A filter's outlet has to do three things: send a jet into the tank, take a 16/22 mm hose, and suck in air through a 4/6 mm hose. The air must come at 1,000 L/h with the outlet 82 mm under water, without an air pump.

Datum is the mouth of the socket that holds it. The socket's bore is 16.0 mm and straight between 8 and 11 mm depth. At 11 mm it ends on a shoulder with an 11.5 mm waterway. Sealing is by a bought 13 × 1.5 mm O-ring. The user turns the nozzle to lead the air hose to either side, and it must stay there. It may stand out by 40 mm.

100,000 a year, in fresh water.

Air at 82 mm depth needs 0.8 kPa of suction, and a sudden widening of the stream supplies it. The bore narrows to 11.5 mm, then steps out to 13.4 mm, and the air port opens 1.4 mm behind the step. At 1,000 L/h the water slows from 2.67 to 1.98 m/s, so the pressure there is lower by 1,000 × 1.98 × 0.69 = 1.4 kPa. The margin is for losses, to be tested.

The tube is 16 mm outside and 26 mm long, which leaves 13 mm beyond the air stem's boss for the water hose. The stem is 5 mm thick, so a 4 mm hose grips it over 9 mm.

The plug is 15.75 mm, free to turn. Its groove has a 13.7 mm root, which squeezes the O-ring by 0.35 mm a side; that friction holds the setting. I mould it in ABS. The bore widens both ways from the throat, where two pins meet.

The part in CadQuery (millimetres):

```python
"""Venturi nozzle. x = 0 at the socket's mouth."""

import math
import cadquery as cq

DRAFT = 0.6
HOSE_D = 16
THROAT_D = 11.5
THROAT_X = -6
MOUTH_D = 13.8
NOZZLE_L = 26
NOZZLE_IN = 11
GROOVE_BACK = 2.5
GROOVE_W = 2
GROOVE_D = 13.7
STEM_X, STEM_D, STEM_H, STEM_BORE, STEM_BOSS_D, STEM_BOSS_H = 8.5, 5, 19.5, 2.5, 8.5, 10.3
RUNNING_PLAY = 0.25


def rise(length, angle=DRAFT):
    return length * math.tan(math.radians(angle))


def turned(*points, axis=(0, 1, 0)):
    """A round body: points are (radius, z), or (x, radius) about the x axis."""
    return cq.Workplane("XZ").polyline(points).close().revolve(360, (0, 0, 0), axis)


def venturi():
    # The bore narrows to a throat and steps out just before the air port
    return turned((-NOZZLE_L, 0), (-NOZZLE_L, MOUTH_D / 2), (THROAT_X, MOUTH_D / 2 - rise(NOZZLE_L + THROAT_X)), (THROAT_X, THROAT_D / 2),
                  (NOZZLE_IN, THROAT_D / 2 + rise(NOZZLE_IN - THROAT_X)), (NOZZLE_IN, 0), axis=(1, 0, 0))


r, plug, root = HOSE_D / 2, (HOSE_D - RUNNING_PLAY) / 2, GROOVE_D / 2
start, end = NOZZLE_IN - GROOVE_BACK - GROOVE_W / 2, NOZZLE_IN - GROOVE_BACK + GROOVE_W / 2
nozzle = turned((-NOZZLE_L, 0), (-NOZZLE_L, r - 0.2), (0.2 - NOZZLE_L, r), (-0.5, r), (0, plug), (start, plug), (start, root), (end, root), (end, plug),
                (NOZZLE_IN - 0.4, plug), (NOZZLE_IN, plug - 0.3), (NOZZLE_IN, 0), axis=(1, 0, 0))
stem = turned((0, 0), (STEM_BOSS_D / 2, 0), (STEM_BOSS_D / 2, STEM_BOSS_H), (STEM_D / 2, STEM_BOSS_H + 0.2), (STEM_D / 2, STEM_H), (0, STEM_H))
stem = stem.faces(">Z").edges().fillet(0.5)
stem_bore = turned((0, 0), (STEM_BORE / 2 - rise(STEM_H), 0), (STEM_BORE / 2, STEM_H), (0, STEM_H))

result = (
    nozzle
    .union(stem.translate((-STEM_X, 0, 0)))
    .cut(stem_bore.translate((-STEM_X, 0, 0)))
    .cut(venturi())
)
```
